Threaded core of a hand nut that holds a microphone down in its cradle. Z = 0 is its lower face.

- It runs on the microphone's M22 x 1 stem, whose thread starts at Z 7 above a plain 20 mm tip. The cable plug enters through it.
- A plastic hand grip surrounds it from Z 0 to 7 and bears on the underside of the cradle's floor. The pull of about 200 N has to pass from the thread into this grip.
- The floor, Z 7 to 11, has a 26.3 mm bore in which the part turns.
- Loosened, the nut must stay on the cradle with less than 0.5 mm of play.
- Room above the floor: up to Z 15.5, and 19 mm from the axis.
- The thread is used often, for years. Make 20,000 a year.

Frequent use on a metal stem asks for a metal thread, so the core is turned from brass tube, C360, and the grip is moulded round it. A knurl is rolled on before moulding to stop the grip from turning; the shape here is the blank without it.

The body is 26 mm across and 14.8 mm high, threaded right through. That engages the stem over 7.8 mm and stays 0.7 mm under the room limit.

At the bottom is a flange, 28 mm across and 1.5 mm thick. The stem's pull draws it up against the plastic: 200 N on 85 mm² is 2.4 MPa, so the load doesn't hang on the knurl.

A standard circlip for a 26 mm shaft keeps the nut on the floor. Its groove, Z 11.3 to 12.6, leaves 0.4 mm of play with the 1.2 mm clip, and 1.45 mm of brass remains between groove and thread. A chamfer on the top edge leads the clip on.

The model, in FreeCAD:

```python
"""Nut sleeve."""

import FreeCAD as App
import Part
from FreeCAD import Vector

THREAD_D = 22
NUT_SLEEVE_R, NUT_SLEEVE_H, NUT_FLANGE_R, NUT_FLANGE_H = 13, 14.8, 14, 1.5
CLIP_R = 12.45
CLIP_Z = 11.3
CLIP_GROOVE_W = 1.3

top = CLIP_Z + CLIP_GROOVE_W
profile = Part.makePolygon([
    Vector(THREAD_D / 2, 0, 0),
    Vector(NUT_FLANGE_R, 0, 0),
    Vector(NUT_FLANGE_R, 0, NUT_FLANGE_H),
    Vector(NUT_SLEEVE_R, 0, NUT_FLANGE_H),
    Vector(NUT_SLEEVE_R, 0, CLIP_Z),
    Vector(CLIP_R, 0, CLIP_Z),
    Vector(CLIP_R, 0, top),
    Vector(NUT_SLEEVE_R, 0, top),
    Vector(NUT_SLEEVE_R, 0, NUT_SLEEVE_H - 0.4),
    Vector(NUT_SLEEVE_R - 0.4, 0, NUT_SLEEVE_H),
    Vector(THREAD_D / 2, 0, NUT_SLEEVE_H),
    Vector(THREAD_D / 2, 0, 0),
])
result = Part.Face(profile).revolve(Vector(0, 0, 0), Vector(0, 0, 1), 360)
Part.show(result)
```
